A stone saw's tilting table turns on two hinges, and at each a pair of these parts joins the table frame to a steel boss 70 mm in diameter and 77 mm long, whose axis lies 105 mm below the frame's flat underside. Measured from that axis, the underside is a cross tube from 80 mm ahead to 6 mm behind, then an 80 mm wide lengthwise tube with 12 mm corner radii; a rib stands inside the cross tube 28 mm to each side of the boss's middle, and fixed cheeks face the hinge 40 mm from that middle. With the tilt cylinders at full pressure each part takes 25 kN along the table's depth, in constant wet, and 240 are needed a year.

The force acts 105 mm below the frame, so the part is a short bracket bent in its own plane. Flat plate does that best. I laser-cut it from 20 mm S235 and weld it to boss and frame.

Centred under its rib, the plate lies 18 to 38 mm from the boss's middle. It stays on the boss and clears the cheek by 2 mm. But only 0.5 mm of boss is left outside it, so a fillet weld there has no seat and would foul the cheek. So both edges of its curved seat have a 6 mm bevel at 45°, milled after laser-cutting. The outer weld fills its bevel and is ground flush with the plate. With both edges bevelled, the same part serves on either side of the boss's middle.

The foot is 104 mm long, from 60 ahead of the axis to 44 behind, so it is welded to both tubes and bridges their joint. The lengthwise tube is flat only to 28 mm from the boss's middle, so along the rear 38 mm of the foot the plate's outer half stands over the tube's rounded corner, with up to 5.4 mm open at its outer face. The weld must fill that gap. There the moment is 25 × 105 = 2.6 kN m and the section modulus 20 × 104² / 6 = 36,000 mm³, which gives 73 MPa. The plate narrows toward the boss as the moment falls. Its lower edge is a 35 mm radius, and the 8 mm left between the bevels seats on the boss and locates it for welding. Paint goes on with the finished frame.

The model, in build123d:

```python
"""Hinge lug.

x = 0 is the plate's middle, y runs back from the table's front and z up from the floor:
the hinge axis is at y = 80, z = 270, and the frame's underside at z = 375."""

from build123d import *

RIGHT = (1, 0, 0)
BACK = (0, 1, 0)
UP = (0, 0, 1)
CUT = Mode.SUBTRACT
FRAME_Z = (375, 495)
HINGE = (80, 270)
LUG_T = 20
BOSS_D = 70
SEAT_BEVEL = 6  # at 45 degrees, so that the outer weld lies flush and clears the cheek


def about(middle, size):
    return middle - size / 2, middle + size / 2


def outline(*corners):
    """A polygon; a third number at a corner rounds it."""
    with BuildSketch() as s:
        Polygon(*[c[:2] for c in corners], align=None)
        for u, v, radius in (c for c in corners if len(c) == 3):
            fillet(s.vertices().sort_by_distance((u, v, 0))[0], radius)
    return s.sketch


def discs(d, *centres):
    with BuildSketch() as s:
        with Locations(*(centres or [(0, 0)])):
            Circle(d / 2)
    return s.sketch


def pad(sketch, way, span, mode=Mode.ADD):
    """Extrudes a sketch in (y, z), (x, z) or (x, y) over a span of x, y or z."""
    low, high = sorted(span)
    plane = {RIGHT: Plane.YZ.offset(low), BACK: Plane.XZ.offset(-low), UP: Plane.XY.offset(low)}[way]
    extrude(plane * sketch, high - low, dir=way, mode=mode)


y, z = HINGE
with BuildPart() as part:
    pad(outline((y - 30, z), (y + 30, z), (y + 44, FRAME_Z[0]), (y - 60, FRAME_Z[0])), RIGHT, about(0, LUG_T))
    pad(discs(BOSS_D, HINGE), RIGHT, about(0, LUG_T), CUT)
    with Locations(*[Pos(s * (LUG_T - SEAT_BEVEL) / 2, y, z) * Rot(0, s * 90, 0) for s in (1, -1)]):
        Cone(BOSS_D / 2, BOSS_D / 2 + SEAT_BEVEL, SEAT_BEVEL, mode=CUT)

result = part.part
```
